In the deck of a wafer prealigner, a window gives a screwdriver access to the trimmers of a vacuum switch below. Between settings this part keeps the window shut, so that dirt from the base stays away from the wafer.

Positions in mm from the window's centre, on the deck's flat top:
- The window is 20 wide (x) and 66 long (y).
- The deck has M4 threads at (0, ±40.5).
- A column's wall stands at x = 14, from y = 17 upward.
- An M8 bolt head, 13 across, sits on the deck at (-18.5, -49.5) and must seat freely.
- The switch's trimmers end 7 below the deck's top.
- There is no load. The part is wiped with isopropanol in a cleanroom.
- Yearly need: 300.

The plate has to overlap the window all round, yet a wall and a bolt head stand close by. It is 27 x 92 mm. Across, that gives 3.5 mm of overlap on each side and leaves 0.5 mm to the column's wall. Lengthwise it reaches past the two screws, 5.5 mm beyond their centres.

The corners have a 5 mm radius because of the bolt. A square corner would lie 6.1 mm from the bolt's centre, under a head of 6.5 mm radius. Rounded, it stays 1.6 mm clear of the head.

Nothing loads the plate and the deck is flat, so 1 mm sheet without folds is enough. The trimmers end below the deck's top, so it needs no bulge either. It is laser cut from stainless steel 304, brushed and passivated. That leaves a bare surface that can be wiped. Two 4.5 mm holes take the M4 screws.

CAD program (build123d, mm):

```python
"""Access plate."""

from build123d import *

UP = (0, 0, 1)
BOTH = (-1, 1)
CUT = Mode.SUBTRACT
CLEAR = {2: 2.4, 2.5: 2.9, 3: 3.4, 4: 4.5, 5: 5.5, 8: 9}
SHEET = 1
ACCESS_W = 27
ACCESS_L = 92
ACCESS_SCREWS = [(0, s * 40.5) for s in BOTH]


def level(points, z, about=(0, 0)):
    """Plan points round a centre, at a height."""
    return [(about[0] + x, about[1] + y, z) for x, y in points]


def facing(point, way=UP):
    """A work plane that looks along way; on an upright face its y points up."""
    return Plane(origin=point, z_dir=way, x_dir=(1, 0, 0) if abs(way[2]) == 1 else (-way[1], way[0], 0))


def seats(points, way=UP):
    return [facing(point, way).location for point in points]


def slab(width, length, height, radius=0, at=(0, 0, 0), way=UP, mode=Mode.ADD):
    """A rectangle, extruded along way (against it if the height is negative)."""
    with BuildSketch(facing(at, way)) as outline:
        RectangleRounded(width, length, radius) if radius else Rectangle(width, length)
    extrude(outline.sketch, amount=height, dir=way, mode=mode)


def drill(points, way, diameter, depth):
    """Holes into a face that looks along way."""
    with Locations(*seats(points, way)):
        Cylinder(diameter / 2, depth, align=(Align.CENTER, Align.CENTER, Align.MAX), mode=CUT)


with BuildPart() as plate:
    slab(ACCESS_W, ACCESS_L, SHEET, 5)
    drill(level(ACCESS_SCREWS, SHEET), UP, CLEAR[4], SHEET)

result = plate.part
```
